- Joins the skid of an underwater vehicle to its bow post, so that the skid rides up over obstacles. One on each side; 24 a year.
- Datum: the point on the skid's level axis where the slant's axis starts. The slant rises forward at 50°.
- Skid rail: aluminium box section, 60 mm square, its end cut at 25° from square.
- Above: a level aluminium cap, 148 mm over the datum, with a 10 mm hole. A 55 mm post stands on it, its axis 129 mm ahead of the datum.
- Behind: a level 55 mm tube butts against the slant, its axis 120 mm above the datum.
- Starboard only: a 20 mm plate for the arm is welded to the inner face.
- Load: 3.5 kN down through the post when the vehicle lands at 2 g.
- Sea water to 1,000 m. The inside must fill and drain through both ends.

The slant continues the skid, so I use the same 60 mm square section in 6061-T6, which welds to its aluminium neighbours. A 6 mm wall gives a section modulus of 21,250 mm³. The post's 3.5 kN acts 129 mm ahead of the knee: 3,500 × 129 / 21,250 = 21 MPa, plus 2 MPa of compression. Welded 6061 allows about 110.

Two saw cuts make the part. The lower one is 25° from square, half of the 50° bend, so its face matches the skid rail's all round. The upper one is 40° from square, which makes that end level for the cap. The length along the axis is 148 / sin 50° = 193 mm.

Both ends stay open. Water runs through from the cap's hole to the skid, and the flat walls never carry the sea's pressure. The piece is painted after welding, since a coat applied earlier would burn at the joints.

The model, in FreeCAD:

```python
"""Bow slant, drawn lying down: X runs along its axis from the datum, which rises forward at 50 degrees in the vehicle; Y points up and aft, square to it."""

import math
import FreeCAD as App
import Part
from FreeCAD import Vector

BOX = 60
BOX_WALL = 6
RUNNER_H = 65
SKID_Z = RUNNER_H + BOX / 2
BOW_RISE = 50
BOW_TOP = 243
BOW_SLANT_L = (BOW_TOP - SKID_Z) / math.sin(math.radians(BOW_RISE))
length = BOW_SLANT_L
start = BOW_RISE / 2
end = BOW_RISE - 90

points = [Vector(x + y * math.tan(math.radians(mitre)), y, -BOX / 2) for x, mitre, y in
          ((0, start, -BOX / 2), (length, end, -BOX / 2), (length, end, BOX / 2), (0, start, BOX / 2))]
section = Part.Face(Part.makePolygon(points + points[:1])).extrude(Vector(0, 0, BOX))

bore = BOX - 2 * BOX_WALL
bore_l = 4 * length + 4 * BOX
section = section.cut(Part.makeBox(bore_l, bore, bore, Vector(-bore_l / 2, -bore / 2, -bore / 2)))

result = section
Part.show(result)
```
